- Needed: 1,000 a year, two for each robot arm.
- The pad cushions light knocks against two of the arm's castings, up to about 500 N.
- Each seat is a flat, machined face of at least 69 × 69 mm with an M6 thread in its middle.
- A steel sleeve stands on the seat round the screw: 9 mm outside, 8 mm long, with a flange 14 mm across and 1.5 mm thick at its top. The screw's head, 10 mm across and 6 mm high, sits on it.
- Whatever strikes the pad must not reach the screw: keep at least 5 mm of pad above the head.
- Oil mist and welding fume, 5 to 40 °C.

NBR stands oil, and compression moulding gives the whole shape in one step.

The pad is 64 mm square at its foot, inside the 69 mm seat, and 21 mm high. The screw's head ends 14 mm above the seat, so 7 mm of rubber can give way before metal is touched.

The sides lean in by 3 mm over the first 13 mm, which frees the pad from its mould. Above that they slope to a crest 24 mm square, with the screw's 15 mm hole in its middle. A light touch meets the small soft crest, and a harder one meets more and more rubber.

The screw clamps the steel sleeve and not the rubber, so it stays tight as the rubber settles. The 8.6 mm hole grips the 9 mm sleeve, and a 15 mm recess takes the flange, which holds the pad down from 6.5 mm above the seat.

CAD program (build123d, mm):

```python
"""Bump pad."""

import math
from build123d import *

ACROSS = {"X": Plane.YZ, "Y": Plane.XZ, "Z": Plane.XY}
WAY = {"X": Vector(1, 0, 0), "Y": Vector(0, 1, 0), "Z": Vector(0, 0, 1)}
CENTRE = (0, 0)


def point(axis, level, at=CENTRE):
    u, v = at
    return Vector({"X": (level, u, v), "Y": (u, level, v), "Z": (u, v, level)}[axis])


def plane(axis, level, at=CENTRE):
    return Plane(point(axis, level, at), ACROSS[axis].x_dir, ACROSS[axis].z_dir)


def polar(radius, angle, about=CENTRE):
    return (about[0] + radius * math.cos(math.radians(angle)), about[1] + radius * math.sin(math.radians(angle)))


def oblong(u0, u1, v0, v1, radius=0):
    return [(u0, v0, radius), (u1, v0, radius), (u1, v1, radius), (u0, v1, radius)]


def belt(circles, inset=0):
    """The face inside tangents laid anticlockwise round circles (u, v, radius); a negative radius is a hollow corner."""
    circles = [((u, v), r - inset) for u, v, r in circles]
    pairs = list(zip(circles, circles[1:] + circles[:1]))
    normals = [math.degrees(math.atan2(b[1] - a[1], b[0] - a[0]) - math.acos((r - s) / math.dist(a, b))) for (a, r), (b, s) in pairs]
    edges = []
    for k, ((a, r), (b, s)) in enumerate(pairs):
        if r:
            sweep = (normals[k] - normals[k - 1]) % math.copysign(360, r)
            edges.append(Edge.make_three_point_arc(*(polar(r, normals[k - 1] + sweep * t, a) for t in (0, 0.5, 1))))
        ends = polar(r, normals[k], a), polar(s, normals[k], b)
        if math.dist(*ends) > 1e-6:
            edges.append(Edge.make_line(*ends))
    return Face(Wire(edges))


def outline(corners, inset=0):
    """A polygon with rounded corners, a slot (length, width, angle) or a circle of that diameter, drawn in by inset."""
    if isinstance(corners, tuple):
        length, width, angle = corners
        return belt([(*polar(side * (length - width) / 2, angle), width / 2) for side in (1, -1)], inset)
    if not isinstance(corners, list):
        return Face(Wire.make_circle(corners / 2 - inset))
    if sum(a[0] * b[1] - a[1] * b[0] for a, b in zip(corners, corners[1:] + corners[:1])) < 0:
        corners = corners[::-1]
    circles = []
    for before, here, after in zip(corners[-1:] + corners, corners, corners[1:] + corners[:1]):
        way_in, way_out = (math.atan2(b[1] - a[1], b[0] - a[0]) for a, b in ((before, here), (here, after)))
        turn = (way_out - way_in + math.pi) % math.tau - math.pi
        side = math.copysign(1, turn)
        radius = side * max(here[2] - side * inset, 1) if here[2:] and here[2] else 0
        circles.append((*polar((radius + inset) / math.cos(turn / 2), math.degrees(way_in + turn / 2) + 90, here), radius))
    return belt(circles)


def extruded(axis, corners, start, end, at=CENTRE, inset=0):
    return Solid.extrude(plane(axis, start, at) * outline(corners, inset), WAY[axis] * (end - start))


def lofted(axis, rows, at=CENTRE, shape=outline):
    """rows: (level, corners) or (level, corners, inset)."""
    return Solid.make_loft([(plane(axis, level, at) * shape(*section)).outer_wire() for level, *section in rows], ruled=True)


PAD_SIDE, PAD_HEIGHT, PAD_SEAT, DAMPER_SEAT, LIMITER_FLANGE = 64, 21, 8, 14, 1.5
LIMITERS = {"Pad limiter": (6, 9, 14, PAD_SEAT), "Damper limiter": (8, 12, 17, DAMPER_SEAT)}  # steel sleeves that the screws clamp: screw, outside, flange, length


def limiter_hole(top, _, outside, flange, length):
    add([extruded("Z", outside - 0.4, 0, top), extruded("Z", flange + 1, length - LIMITER_FLANGE, top)], mode=Mode.SUBTRACT)


square = oblong(-PAD_SIDE / 2, PAD_SIDE / 2, -PAD_SIDE / 2, PAD_SIDE / 2, 6)
with BuildPart() as pad:
    add(lofted("Z", [(0, square), (13, square, 3), (PAD_HEIGHT, square, 20)]))
    limiter_hole(PAD_HEIGHT, *LIMITERS["Pad limiter"])

result = pad.part
```
